This part bolts a 130 mm servo motor to its machine and carries the front bearing and shaft seal. The datum is the mounting face on the shaft axis; "behind" is into the motor. Places (x, y) are as seen from the machine, x to the right and y up.

Requirements:
- Machine: 130 mm square face; pilot 110 h7, 5 high; four M8 screws on a 145 mm circle at 45°.
- Housing: begins 14 behind, bore 122; O-ring cord 1.8; M6 cap screws at (−56, 34), (34, 56), (56, −34), (−34, −56), heads 10 across and 6 high, which must not touch the machine.
- Bearing 52 × 15, from 8 to 23 behind, held both ways.
- Shaft seal 42 × 7, from 3 in front to 4 behind.
- Load at the bearing: 1,131 N across; along the axis 600 N forward or 300 N rearward.
- The winding begins 18 behind, at radii of 42 to 54.
- Splashed with coolant. 3,000 a year. Low mass matters.

The flange needs accurate seats on a light body, so it is cast in A356 in a gravity die and turned where it mates. At 3,000 a year that die is cheaper to repay than a pressure die.

Between the hub and the pilot's ring the plate is only 4 mm thick, backed by eight ribs of 3.2 mm. The hub is 62 mm across, which leaves 5 mm round the bearing and 3.5 mm at the circlip groove. The bearing goes in from behind against a shoulder, which takes the forward 600 N. The circlip in a 55 mm groove takes the rearward 300 N.

The spigot is 121.92 mm across and 6 mm long. Its groove leaves 1.4 mm for the 1.8 mm cord, a squeeze of 22%. M6 heads lie in pockets 7 mm deep, 1 mm below the mounting face. The M8 holes are 9 mm with chamfered mouths.

CAD program (CadQuery, mm):

```python
"""Front flange."""

import math
import cadquery as cq

flange, flange_t, flange_corner = 130, 14, 8
bolt_circle, bolt_hole, bolt_mouth = 145, 9, 12.5  # 130 servo flange: 4 holes of 9 on PCD 145
pilot_d, pilot_h = 109.98, 5  # 130 servo flange: pilot 110 h7
recess_r, recess_floor, boss_r, boss_top = 47, -2, 33, 4
tie_at = [(-56, 34), (34, 56), (56, -34), (-34, -56)]  # the M6 screws into the housing
tie_hole = 6.6
tie_bore = 11.5
tie_sink = 7
stock = 1
seal_d = 42
seal_floor = -4
lip_d = 38
lip_t = 1.5
front_bearing, front_bearing_z = (25, 52, 15), -23  # 6205
bore_clip_d = 55
bore_groove_w = 2.15
seat_play = 0.02  # of an outer ring in its seat
hub_r, hub_end, rib_t = 31, -28, 3.2
spigot_d, spigot_h, spigot_bore_r = 121.92, 6, 57
ring_groove_r = 59.6
ring_groove_w = 2.5
ring_groove_from = 1.5
diagonals = [(math.cos(a), math.sin(a)) for a in (math.radians(45 + 90 * k) for k in range(4))]
bolts_at = [(bolt_circle / 2 * c, bolt_circle / 2 * s) for c, s in diagonals]
lighteners = [(-x * 1.03, y * 1.03) for x, y in tie_at]


def outline(points):
    """A polygon; a third number rounds that corner."""
    corners = [p[:2] for p in points]
    sketch = cq.Sketch().polygon([*corners, corners[0]])
    for x, y, radius in [p for p in points if len(p) == 3]:
        sketch = sketch.reset().vertices(cq.selectors.NearestToPointSelector((x, y, 0))).fillet(radius)
    return sketch.reset()


def section(points):
    """Half the section of a round piece, as (r, z)."""
    return cq.Workplane("XZ").placeSketch(outline(points))


def cored_holes(points, bottom_r, top_r, depth):
    """Tapered cores, sunk from the raw front face."""
    core = cq.Solid.makeCone(bottom_r, top_r, depth)
    return cq.Workplane("XY", origin=(0, 0, stock - depth)).pushPoints(points).eachpoint(lambda loc: core.moved(loc), True)


def flange_casting():
    back, floor, pilot_r = -flange_t - stock, recess_floor - 4, pilot_d / 2 + stock
    seat_r, seat_top, seal_r = front_bearing[1] / 2 - stock, front_bearing_z + front_bearing[2] - stock, seal_d / 2 - stock
    plate = cq.Sketch().rect(flange, flange).vertices().fillet(flange_corner).reset()
    casting = (
        cq.Workplane("XY", origin=(0, 0, back))
        .placeSketch(plate)
        .extrude(flange_t + 2 * stock, taper=1.2)
        .union(section([(0, 0), (pilot_r + 3, 0), (pilot_r + 3, stock), (pilot_r + 0.3, stock, 1.5), (pilot_r, pilot_h), (0, pilot_h)]).revolve())
        .cut(section([(0, pilot_h), (recess_r, pilot_h), (recess_r - 1, recess_floor, 1.5), (boss_r + 1, recess_floor, 1.5), (boss_r, boss_top, 1), (0, boss_top)]).revolve())
        .union(section([(0, back), (hub_r + 0.7, back), (hub_r, hub_end, 1), (0, hub_end)]).revolve())
        .union(section([(spigot_bore_r, back), (spigot_d / 2 + stock + 0.2, back), (spigot_d / 2 + stock, -flange_t - spigot_h), (spigot_bore_r + 0.4, -flange_t - spigot_h)]).revolve())
    )
    # Eight pockets between ribs, and a cored hole in each corner
    pockets = (
        cq.Sketch()
        .circle(spigot_bore_r - 0.8)
        .circle(hub_r + 1.5, mode="s")
        .parray(45, 0, 360, 8)
        .rect(40, rib_t, mode="s")
        .reset()
        .vertices()
        .fillet(3)
        .reset()
        .push(lighteners)
        .circle(4.5)
        .reset()
    )
    casting = (
        casting.cut(cq.Workplane("XY", origin=(0, 0, back)).placeSketch(pockets).extrude(floor - back, taper=3.5))
        .edges(cq.selectors.BoxSelector((-flange, -flange, floor - 0.01), (flange, flange, floor + 0.01), boundingbox=True))
        .fillet(1.2)
    )
    bore = section([(0, boss_top), (seal_r, boss_top), (seal_r - 0.5, seal_floor + stock, 1), (lip_d / 2 - stock, seal_floor + stock), (lip_d / 2 - stock, seal_floor - lip_t - stock),
                    (seal_r - 0.2, seal_floor - lip_t - stock), (seal_r, seat_top), (seat_r - 0.8, seat_top, 1.5), (seat_r, hub_end), (0, hub_end)]).revolve()
    return (
        casting.cut(bore)
        .cut(cored_holes(bolts_at, bolt_hole / 2 - stock - 0.6, bolt_hole / 2 - stock, 12))
        .cut(cored_holes(tie_at, tie_bore / 2 - stock - 0.4, tie_bore / 2 - stock, tie_sink))
    )


def spigot_cut(face, way):
    """What the lathe takes off round the flange's spigot, which points along way, with the groove of its O-ring."""
    r, tip, near, far = spigot_d / 2, face + way * spigot_h, face + way * ring_groove_from, face + way * (ring_groove_from + ring_groove_w)
    return section([(95, face), (r, face, 0.4), (r, near), (ring_groove_r, near), (ring_groove_r, far), (r, far), (r, tip - way * 0.8), (r - 0.8, tip), (95, tip)])


seat_r, seat_top = (front_bearing[1] + seat_play) / 2, front_bearing_z + front_bearing[2]
groove_z = front_bearing_z - bore_groove_w
pilot_cut = section([(95, 0), (pilot_d / 2, 0, 0.4), (pilot_d / 2, pilot_h - 0.6), (pilot_d / 2 - 0.6, pilot_h), (95, pilot_h)])
bore_cut = section([(0, boss_top), (seal_d / 2 + 1.5, boss_top), (seal_d / 2, boss_top - 1), (seal_d / 2, seal_floor), (lip_d / 2, seal_floor), (lip_d / 2, seal_floor - lip_t),
                    (seal_d / 2, seal_floor - lip_t), (seal_d / 2, seat_top), (seat_r, seat_top), (seat_r, front_bearing_z), (bore_clip_d / 2, front_bearing_z), (bore_clip_d / 2, groove_z),
                    (seat_r, groove_z), (seat_r, hub_end + 0.8), (seat_r + 0.8, hub_end), (0, hub_end)])

result = (
    flange_casting()
    .cut(pilot_cut.revolve())
    .cut(spigot_cut(-flange_t, -1).revolve())
    .cut(bore_cut.revolve())
    .copyWorkplane(cq.Workplane("XY"))
    .pushPoints(bolts_at)
    .cskHole(bolt_hole, bolt_mouth, 90)
    .pushPoints(tie_at)
    .cboreHole(tie_hole, tie_bore, tie_sink)
)
```
